We want a flat deck that carries the upper half of a bench-top simulator above its pumps.

It stands on four legs of 30 x 30 mm, each with an M8 thread in its end, 24 mm deep. Datum is the midpoint between the front legs: they stand at x = ±430, y = 0, the rear pair at x = ±430, y = 345. On top a board of 900 x 396 mm is bonded flat, from y = -26 to 370, so nothing may stand proud there.

Everything above weighs about 25 kg, and includes posts almost half a metre tall that shouldn't sway. Below, the pumps reach forward to y = -15 and must stay dry; a drip pan in front of them reaches from x = -190 to 410 and ends at y = -20. Water will run over the front edge now and then. Overall width is limited to 1,000 mm. We build five a year.

A flat board with four holes and a groove needs no more than a saw and a drill, and plywood is cheap, stiff and easy to bond the upper board to. White paint keeps the water out.

The deck is 900 x 412 x 40 mm. Over the 860 mm between legs, with about 8 GPa for the plywood, 25 kg spread evenly bends it by 0.12 mm. An 18 mm board would sag eleven times as much, and tall posts magnify any tilt.

The back edge is flush with the upper board. The front edge runs on to y = -42. Drips that let go there fall 27 mm in front of the pumps and, from x = -190 to 410, land in the pan, which ends at y = -20. The last 260 mm of the edge on the left and 40 mm on the right drip beside the pan, and that water must be wiped up before it spreads to the pumps.

On a flat underside, water could cling and creep back the 27 mm to the pumps. So a drip groove runs along the whole underside, 6 mm wide and 5 mm deep, starting 5 mm behind the front edge. Water that clings lets go there at y = -37, still 22 mm in front of the pumps and 17 mm in front of the pan's back edge. A few passes of the saw cut the groove, and it is painted like the rest.

Each leg has a 9 mm hole, countersunk to 18 mm in the top, so the M8 heads lie flush under the bonded board. With 40 mm of wood, a 60 mm screw still gets 20 mm into the leg's thread, 4 mm short of its bottom.

CAD program (build123d, mm):

```python
"""Deck. Its top is z = 0; the midpoint between the front legs is at x = 0, y = 255."""

from build123d import *

STAND_X = (-450, 450)
DECK_Y = (213, 625)
DECK_T = 40
GROOVE_AT, GROOVE_W, GROOVE_DEPTH = 5, 6, 5  # drip groove in the underside; its start is behind the front edge
LEGS = [(x, y) for x in (-430, 430) for y in (255, 600)]
CLEAR = {3: 3.4, 4: 4.5, 5: 5.5, 6: 6.6, 8: 9}  # clearance holes
PILOT = 3.6
COUNTERSINK = {4: 9, 8: 18}
Z = Vector(0, 0, 1)


def at(origin, z_dir=Z, x_dir=None):
    """A place whose z points along z_dir."""
    return Location(Plane(origin=origin, z_dir=z_dir) if x_dir is None else Plane(origin, x_dir, z_dir))


span_y = DECK_Y
thickness = DECK_T
screws = ()
leg_face = 1

with BuildPart() as board:
    with Locations((STAND_X[0], span_y[0], -thickness)):
        Box(STAND_X[1] - STAND_X[0], span_y[1] - span_y[0], thickness, align=Align.MIN)
    with Locations((STAND_X[0], span_y[0] + GROOVE_AT, -thickness)):  # water lets go here, in front of the pumps
        Box(STAND_X[1] - STAND_X[0], GROOVE_W, GROOVE_DEPTH, align=Align.MIN, mode=Mode.SUBTRACT)
    if leg_face:
        with Locations(*[at((x, y, 0 if leg_face > 0 else -thickness), Z * leg_face) for x, y in LEGS]):
            CounterSinkHole(CLEAR[8] / 2, COUNTERSINK[8] / 2, counter_sink_angle=90)
    if screws:
        with Locations(*[(seat.position.X, seat.position.Y, 0) for seat in screws]):
            Hole(PILOT / 2, thickness)

result = board.part
```
